- Carries a ring gear above a slewing ring and turns with it. Heights are from the slewing ring's upper face, on its axis.
- Slewing ring: the turning inner ring has a bore of 210, a face out to 297, and 16 M12 threads on a circle of 240. Every second thread is free for this joint.
- Gear: bore 210, eight holes of 13.5 on the circle of 240. It reaches out to 294 and must run above a fixed floor.
- The floor's top is 30 above the datum, and its hole is 280 across.
- A 12 mm hose and a cable pass through the centre and twist, within a circle of 80.
- Torque up to 900 N m, both ways.
- Annual need: 120.

The gear is wider than the hole in the floor, so it needs a spacer that passes through the hole and lifts it clear. A height of 40 leaves 10 between gear and floor. An outside of 270 leaves 5 all round in the hole.

I turn it from S355 tube, which wastes less than solid bar. Each end has a pilot of 209.8, 5 high, that centres the ring below and the gear above; all of it is concentric by turning. The bore of 190 leaves the hose and cable free to twist.

Eight through holes of 13.5 let long M12 screws clamp gear, hub and ring together. At about 40 kN each, friction holds 8 x 40 x 0.12 x 0.12 m = 4.6 kN m, five times the torque, so no dowels are needed. Outside each hole 8 mm of wall remains.

CAD program (CadQuery, mm):

```python
"""Gear hub."""

import cadquery as cq

RING_BORE = 210
RING_HOLES = 16
RING_IN_PCD = 240
GEAR_HUB_D, GEAR_HUB_BORE, GEAR_HUB_H, PILOT_H = 270, 190, 40, 5
CLEAR = {4: 4.5, 5: 5.5, 6: 6.6, 8: 9, 10: 11, 12: 13.5, 16: 17.5}
PILOT_PLAY = 0.2


def make_gear_hub():
    pilot = RING_BORE - PILOT_PLAY
    pilots = cq.Workplane("XY", origin=(0, 0, -PILOT_H)).circle(pilot / 2).extrude(GEAR_HUB_H + 2 * PILOT_H)
    return (
        cq.Workplane("XY")
        .circle(GEAR_HUB_D / 2)
        .extrude(GEAR_HUB_H)
        .edges("%CIRCLE")
        .chamfer(0.5)
        .faces(">Z")
        .workplane(origin=(0, 0, 0))
        .polarArray(RING_IN_PCD / 2, 0, 360, RING_HOLES // 2)
        .hole(CLEAR[12])
        .union(pilots)
        .faces(">Z")
        .workplane(origin=(0, 0, 0))
        .hole(GEAR_HUB_BORE)
        .faces("<Z or >Z")
        .edges()
        .chamfer(1)
    )


result = make_gear_hub()
```
